The driven rear wheels of a toy car need a tread that grips hard indoor floors, with a friction of at least 0.65, because the car turns by spinning on them. The wheel's drum is 44.0 mm across at mid-width and 44.3 mm at its ends, where two flanges, 47 mm across and 15.4 mm apart, rise from it with 0.8 mm root radii; its axle stands 25 mm above the floor. The wheel closes round the tread from both sides at our works, and it then carries up to 28 N. Plan for 100,000 a year.

Grip settles the material: natural rubber, pressed and cured in a shut mould. The axle's height asks for 50 mm across on the drum, which also stands the tread 1.5 mm proud of the flanges, so they don't touch a flat floor. The band is moulded 49 mm across, because the drum stretches it by about 1 mm outside as well. Moulded 50 mm across, it would grow to about 51 mm on the drum and lift the axle 0.5 mm too high.

The band is 15.4 mm wide and fills the space between the flanges, which keep it from walking off. Its bore is 43 mm, so it is stretched by 1 mm or a little more and holds on the drum without glue. The bore's edges are rounded to 0.8 mm to lie in the drum's root radii.

Ninety grooves run across the tread, each about 0.43 mm deep, and leave some 2.6 mm of rubber beneath. The outer shoulders are chamfered 0.8 mm. The mould parts at one of them, so that no flash lies on the tread.

The part in FreeCAD (millimetres):

```python
"""Tyre."""

import math
import FreeCAD as App
import Part
from FreeCAD import Vector

INSIDE_R = 0.8
TYRE_D, TYRE_RIBS, RIB_DEPTH, TYRE_STRETCH, TYRE_SHOULDER = 50, 90, 0.4, 1, 0.8
HUB_HALF = 9
HUB_FACE = 1.3
DRUM_D = 44


def tyre(d, seat, width, ribs, shoulder=0):
    """A band with ribs across its tread, stretched over its seat."""
    groove = math.pi * d / ribs / 2
    origin, axis = Vector(0, 0, 0), Vector(0, 0, 1)
    base = Vector(0, 0, -width / 2)
    band = Part.makeCylinder(d / 2, width, base)
    if shoulder:
        band = band.makeChamfer(shoulder, [e for e in band.Edges if isinstance(e.Curve, Part.Circle)])
    band = band.rotated(origin, axis, 180 / ribs)  # the seam falls in a groove
    band = band.cut(Part.makeCylinder((seat - TYRE_STRETCH) / 2, width, base))
    cutter = Part.makeCylinder(max(groove / 2, RIB_DEPTH), width, Vector(d / 2, 0, -width / 2))
    return band.cut([cutter.rotated(origin, axis, (i + 0.5) * 360 / ribs) for i in range(ribs)])


part = tyre(TYRE_D - TYRE_STRETCH, DRUM_D, 2 * (HUB_HALF - HUB_FACE), TYRE_RIBS, TYRE_SHOULDER)  # grows to TYRE_D on the drum
bore_r = (DRUM_D - TYRE_STRETCH) / 2
bore_edges = [e for e in part.Edges if isinstance(e.Curve, Part.Circle) and abs(e.Curve.Radius - bore_r) < 1e-4]
part = part.makeFillet(INSIDE_R, bore_edges)  # its bore lies in the hub's round corners

result = part
Part.show(result)
```
